- Sits at the air outlet of a fanless server card, behind an open window. It straightens the outflow and keeps things out.
- Nothing thicker than 6 mm may pass.
- 20 l/s of air at about 50 °C must leave with little loss.
- Duct floor: aluminium, 75.6 mm wide, with 0.8 mm fillets along both sides that leave 74.1 mm flat.
- The duct is 27 mm high, and widens to 83.6 mm from 6.5 mm above the floor.
- Along the flow there are 26 mm between the cooling fins and the end of the duct.
- It is seen through the window.
- One per card, 100,000 cards a year.

The guard must be mostly air, so thin plates on edge suit it better than a perforated sheet. Sixteen vanes of 0.5 mm aluminium 5052-H32 are stamped and zipped by their folded tops and feet. The feet give a flat face to bond to the duct's floor.

At 4.9 mm pitch the gaps are 4.4 mm and the stack is 74.0 mm wide, which just fits on the flat floor between the fillets. Beside it, where the duct widens, 4.8 mm stays open, still under the 6 mm limit.

The height of 26.5 mm leaves 0.5 mm under the roof, so the cover can close without touching it. A length of 20 mm, over four times the gap, guides the air straight. The ducts take up 86% of the stack's face, and air passes at about 12 m/s. Black anodising, 12 µm thick, finishes what shows in the window.

The part in CadQuery (millimetres):

```python
"""Vane stack."""

import cadquery as cq

VANE_T = 0.5
VANE_PITCH = 4.9
VANES = 16
VANE_H = 26.5
VANE_L = 20
thickness = VANE_T
pitch = VANE_PITCH
count = VANES
length = VANE_L
height = VANE_H

stack = (
    cq.Workplane("YZ")
    .center(0, height / 2)
    .rect((count - 1) * pitch + thickness, height)
    .rarray(pitch, 1, count - 1, 1)
    .rect(pitch - thickness, height - 2 * thickness)
    .extrude(length / 2, both=True)
)

result = stack
```
